A mat cutter's blade sits in a cartridge that slides on a 45° seat, and this part is the stop that sets how far the blade stands out. It must offer four positions 1.3 mm apart along the slope, for 2, 4, 6 and 8 ply board, with the 4-ply stop 37.6 mm up the slope. The cartridge meets it with a rounded nose 3 mm wide, 6 mm to one side of the seat's middle, and pushes with up to 62 N. The seat is 40 mm wide and ends 49.5 mm up the slope; two M3 threads lie 43.5 mm up, 10.5 mm to each side of the middle. Users set it by hand, with card dust about. 120 a year.

Sliding a staircase sideways under the cartridge's nose gives four fixed depths with nothing to measure. Each step rises 1.3 mm, which at 45° changes the depth of cut by 0.92 mm. The steps are 4 mm apart: 2.5 mm flat for the nose to rest on, then a 1.5 mm ramp.

Four steps need 12 mm of travel. Two slots, 3.3 mm wide, give exactly that on the M3 screws, so they also end the movement. Their heads lie in a recess 2.5 mm deep. The bar is 46 mm long on a 40 mm seat, and in every position one end stands out at least 5 mm for a finger. It is milled from 6061-T6, 6 mm thick, and anodised red so that the user finds it.

The part in FreeCAD (millimetres):

```python
"""Depth slider.

x runs from the slider's own middle, toward the nose's side; at 4 ply that middle stands 2 mm (SLIDER_SET) from the seat's middle,
on the side away from the nose. y runs up the slope, from the brief's datum, and z out of the seat.
"""

import FreeCAD as App
import Part
from FreeCAD import Vector

COUNTERBORE = {3: 6.2, 4: 7.5, 5: 9.5}
STUD_AT = (6, 27.5)
STEP_Y, STEP_RISE, STEP_PITCH, STEP_RAMP = 37.6, 1.3, 4, 1.5  # the 4-ply step; the four steps cut 0.85, 1.8, 2.7 and 3.6 deep
SLIDER_L, SLIDER_T, SLIDER_TOP, SLIDER_SET, SLIDER_SCREWS = 46, 6, 48.5, -STEP_PITCH / 2, [(x, 43.5) for x in (-10.5, 10.5)]


def length(span):
    return span[1] - span[0]


def prism(corners, span):
    points = [Vector(x, y, span[0]) for x, y in corners]
    face = Part.Face(Part.makePolygon(points + points[:1]))
    return face.extrude(Vector(0, 0, length(span)))


def slots(spots, travel, width, zs):
    solids = []
    for x, y in spots:
        left, right = x - travel / 2, x + travel / 2
        low, high = y - width / 2, y + width / 2
        a, b = Vector(left, low, zs[0]), Vector(right, low, zs[0])
        c, d = Vector(right, high, zs[0]), Vector(left, high, zs[0])
        wire = Part.Wire([
            Part.LineSegment(a, b).toShape(),
            Part.Arc(b, Vector(right + width / 2, y, zs[0]), c).toShape(),
            Part.LineSegment(c, d).toShape(),
            Part.Arc(d, Vector(left - width / 2, y, zs[0]), a).toShape(),
        ])
        solids.append(Part.Face(wire).extrude(Vector(0, 0, length(zs))))
    return solids


under_nose, flat = STUD_AT[0] - SLIDER_SET, STEP_PITCH - STEP_RAMP
steps = [(under_nose + k * STEP_PITCH + s * flat / 2, STEP_Y + k * STEP_RISE) for k in (-2, -1, 0, 1) for s in (-1, 1)]  # 8, 6, 4 and 2 ply
slider = prism([(-SLIDER_L / 2, steps[0][1]), *steps[1:-1], (SLIDER_L / 2, steps[-1][1]), (SLIDER_L / 2, SLIDER_TOP), (-SLIDER_L / 2, SLIDER_TOP)], (0, SLIDER_T))
slider = slider.cut(slots(SLIDER_SCREWS, 3 * STEP_PITCH - 0.3, 3.3, (0, SLIDER_T)))
slider = slider.cut(slots(SLIDER_SCREWS, 3 * STEP_PITCH, COUNTERBORE[3], (SLIDER_T - 2.5, SLIDER_T)))

result = slider.removeSplitter()
Part.show(result)
```
